Please design the outlet stub of our high-vacuum pump. A hose to the backing pump is clamped to it, so its outer end is a KF25 flange (ISO 2861).

It goes into a port in the side of the aluminium base. Distances are from the pump's axis:

- A flat seat, 28 mm across, lies at 62 mm, sunk in a body of 65.5 mm radius.
- The seat has a recess of 24.2 mm, 1.15 mm deep, for a 20 × 1.5 mm O-ring. Inside it is a 20.2 mm counterbore, 2 mm deep from the seat.
- An M20 × 1 thread follows, down to 11 mm below the seat. Behind it runs a 14 mm gas duct.

The stub must stay tight when hoses are changed, so it is tightened to 30 N m with an ordinary spanner. It may reach 99 mm from the axis. The whole pump may leak less than 1 × 10⁻⁷ mbar l/s. Yearly need: 1,000.

304 gives the clamped flange a hard sealing face and a strong thin-walled thread. The stub is turned, then two flats are milled.

- **Bore.** At 16 mm it is wider than the 14 mm duct, so it doesn't throttle the gas.
- **Thread.** 30 N m pulls with about 30/(0.2 × 0.02) = 7.5 kN. The weakest section is the thread relief, 18.6 mm outside and 16 mm inside: 7,500/71 = 106 MPa, about half the yield.
- **Seal.** A 27 mm shoulder closes metal to metal outside the O-ring and squeezes it from 1.5 to 1.15 mm, or 23%. A plain collar, 1 mm long, keeps the ring off the thread.
- **Spanner.** The flats are 24 mm apart. They begin 3.5 mm out from the seat, level with the body's surface, so the spanner clears it.

The flange is 40 mm across with a 15° back and a 26.2 mm recess. Its face lies 81 mm from the axis.

CAD program (CadQuery, mm):

```python
"""Foreline stub. z = 0 is the port's seat, 62 mm from the pump's axis; z points outward."""

from math import radians, tan
import cadquery as cq

KF_R, KF_RIM, KF_RECESS_R, KF_RECESS_DEEP, KF_BACK = 20, 3, 13.1, 2.5, 15
PORT_D = 16
STUB_L = 19
PORT_M = 20
STUB_R = 13.5
STUB_AF = 24
STUB_THREAD_L = 9.5
STUB_FLAT_UP = 3.5
STUB_FLAT_L = 10.5
STUB_COLLAR = 1
RELIEF_W = 2
STUB_OUT = [(PORT_M / 2 - 0.7, -STUB_THREAD_L), (PORT_M / 2, 0.7 - STUB_THREAD_L), (PORT_M / 2, 0), (STUB_R, 0),
            (STUB_R, STUB_L - KF_RIM - (KF_R - STUB_R) * tan(radians(KF_BACK))), (KF_R, STUB_L - KF_RIM), (KF_R, STUB_L)]
STUB_IN = [(PORT_D / 2, -STUB_THREAD_L), (PORT_D / 2, STUB_L - KF_RECESS_DEEP), (KF_RECESS_R, STUB_L - KF_RECESS_DEEP), (KF_RECESS_R, STUB_L)]

stub = (
    cq.Workplane("XZ")
    .polyline(STUB_OUT + STUB_IN[::-1])
    .close()
    .revolve(360, (0, 0, 0), (0, 1, 0))
)

relief = (
    cq.Workplane("XY", origin=(0, 0, -STUB_COLLAR - RELIEF_W))
    .circle(STUB_R)
    .circle(PORT_M / 2 - 0.7)
    .extrude(RELIEF_W)
)

# spanner flats
flats = (
    cq.Workplane("XY", origin=(0, 0, STUB_FLAT_UP))
    .rarray(STUB_AF + 4, 1, 2, 1)
    .rect(4, 2 * STUB_R)
    .extrude(STUB_FLAT_L)
)

result = stub.cut(relief).cut(flats)
```
